A robot vacuum's brush roller is driven at one end; this part carries the other. Owners take the roller out to cut off hair, so it must come free without tools once the guard below is off.

Heights are from the roller's axis, depths from the pocket's end wall:
- Pocket: 18.5 wide at its top stop and 19.1 at its mouth, open downward. Its top stop is at +13.1, and the fitted guard closes it at -15.5. A lip at the top, down to +10.5, leaves a depth of 2.9.
- Roller: a nylon tube whose end lies at depth 6. Its bore is 16 at the mouth and narrows by 0.15 over the first 9 mm. It needs about 1 mm of end float.
- Speed 1,250 rpm. A jam puts about 4.5 N on this end.
- Dust and hair; no lubrication.
- 200,000 a year.

The roller turns fast but presses lightly, so a plain bearing is enough. At 4.5 N on a journal of 15.7 x 8, pressure is 0.04 MPa, and the surface speed is 1 m/s. Acetal runs dry on nylon at that level, and the cap is a single injection moulding.

A plate 18 wide and 2.4 thick slides up into the pocket, with about 0.55 on each side at the mouth and 0.25 at the top. It reaches from -15.5 to +13, so the guard itself shuts it in. With the guard off, cap and roller come down together. The plate's flat sides also stop the cap from turning.

The journal tapers from 15.7 to 15.5, follows the roller's bore with about 0.15 of room all round, and ends in a lead-in. A collar 17.8 across at its root gives the roller's end a face to run against and leaves about 1 mm of float. A 12 mm core from behind keeps the journal's walls near 2; the short collar's is 2.9.

CAD program (CadQuery, mm):

```python
"""Roller cap."""

import cadquery as cq

WALL = 2.4
DRAFT = 0.6
ROLLER_R = 20
ROLLER_ENDS = (-80, 67.6)
CAP_TOP = 13  # the roller's bearing cap, above the axis
ROLLER_FLOAT = 1.3
CHAMBER_X = (-86, 73)
SKIRT_Z = 4.5

SKIRT = SKIRT_Z - ROLLER_R
CORE_BORE = 16


def make_roller_cap():
    """x forward, y up, z toward the roller; origin on the roller's axis at the plate's back, about 0.3 off the pocket's end wall."""
    cap = (
        cq.Workplane("XY")
        .center(0, (SKIRT + CAP_TOP) / 2)
        .rect(18, CAP_TOP - SKIRT)
        .extrude(WALL)
        .edges("|Z")
        .fillet(1.5)
    )
    face = ROLLER_ENDS[0] - CHAMBER_X[0] - ROLLER_FLOAT
    plug = (
        cq.Workplane("XZ")
        .polyline([
            (0, WALL),
            (CORE_BORE / 2 + 0.9, WALL),
            (CORE_BORE / 2 + 0.85, face),
            (CORE_BORE / 2 - 0.15, face),
            (CORE_BORE / 2 - 0.25, face + 8),
            (CORE_BORE / 2 - 0.8, face + 8.6),
            (0, face + 8.6),
        ])
        .close()
        .revolve(360, (0, 0, 0), (0, 1, 0))
    )
    pocket = cq.Workplane("XY").circle((CORE_BORE - 4) / 2).extrude(face + 6.6, taper=DRAFT)
    return cap.union(plug).cut(pocket)


result = make_roller_cap()
```
